A size 11 resolver has to sit in line with a motor shaft; the coupling between them takes 0.25 mm of offset at most. This part carries the resolver at the rear end of a tubular mount. Radii and angles are from the shaft's axis.

- Mount: bore 66 H8, outside 74 mm.
- Three M4 screws at radius 41.5, from 105° in steps of 120°, pass outside the tube into the motor.
- Resolver: pilot 25.4 mm, 1.6 mm high, on a 27 mm body. It is turned by hand to find zero, then held by three clamps with M3 screws at radius 17, from 30°.
- A bracket for plugs is held by two M3 screws at radius 41.5, at 160° and 200°.
- Four pillars leave room out to radius 50. At 162° a power socket in the bracket reaches forward past this part's edge, and leaves room only to radius 48.75.
- Dry, warm air; 600 a year.

Offset is what matters here, so the two diameters that set it, the mount's spigot and the resolver's bore, are turned in one chucking. I use 6061-T6 bar, which turns cleanly and taps well for M3.

The spigot is 65.95 mm across and 2 mm long. It has only to centre the plate, since the screws hold it. The bore is 25.4 mm right through, so the resolver can be turned in it to find zero before the clamps bite.

The disc is 94 mm across. That puts 3.3 mm of metal outside the 4.5 mm screw holes, stays 3 mm inside the pillars' limit and clears the power socket by 1.75 mm. It is 5 mm thick, and 7 mm within the spigot, so the M3 holes for bracket and clamps have at least ten turns of thread. All holes go through and are drilled in a jig.

The model, in CadQuery:

```python
"""Feedback plate."""

import math
import cadquery as cq

PILOT_PLAY = 0.05
EDGE = 0.5
CLEAR = {3: 3.4, 4: 4.5, 5: 5.5}
REAR_HUB_D = 66
FEEDBACK_D = 94
FEEDBACK_T = 5
FEEDBACK_SPIGOT_L = 2
FEEDBACK_SCREW_R = 41.5
FEEDBACK_START = 105
RESOLVER_PILOT_D = 25.4
CLAMP_R = 17
CLAMP_START = 30
BRACKET_SCREW_ANGLES = (160, 200)


def polar(radius, angle):
    return radius * math.cos(math.radians(angle)), radius * math.sin(math.radians(angle))


def circle_of(radius, count, start=0):
    return [polar(radius, start + 360 * k / count) for k in range(count)]


def half_section(*corners):
    """The sketch to revolve, from corners (diameter, z)."""
    return cq.Workplane("XZ").polyline([(d / 2, z) for d, z in corners]).close()


FEEDBACK_SCREWS = circle_of(FEEDBACK_SCREW_R, 3, FEEDBACK_START)
FEEDBACK_OUTSIDE = [(REAR_HUB_D - PILOT_PLAY - 2 * EDGE, -FEEDBACK_SPIGOT_L), (REAR_HUB_D - PILOT_PLAY, EDGE - FEEDBACK_SPIGOT_L), (REAR_HUB_D - PILOT_PLAY, 0),
                    (FEEDBACK_D - 2 * EDGE, 0), (FEEDBACK_D, EDGE), (FEEDBACK_D, FEEDBACK_T)]
FEEDBACK_BORE = [(RESOLVER_PILOT_D + EDGE, FEEDBACK_T), (RESOLVER_PILOT_D, FEEDBACK_T - EDGE / 2), (RESOLVER_PILOT_D, -FEEDBACK_SPIGOT_L)]
BRACKET_SCREWS = [polar(FEEDBACK_SCREW_R, a) for a in BRACKET_SCREW_ANGLES]

plate = (
    half_section(*FEEDBACK_OUTSIDE, *FEEDBACK_BORE)
    .revolve(360, (0, 0), (0, 1))
    .copyWorkplane(cq.Workplane("XY", origin=(0, 0, FEEDBACK_T)))
    .pushPoints(FEEDBACK_SCREWS)
    .hole(CLEAR[4])
    .pushPoints(circle_of(CLAMP_R, 3, CLAMP_START) + BRACKET_SCREWS)
    .hole(3)
)

result = plate
```
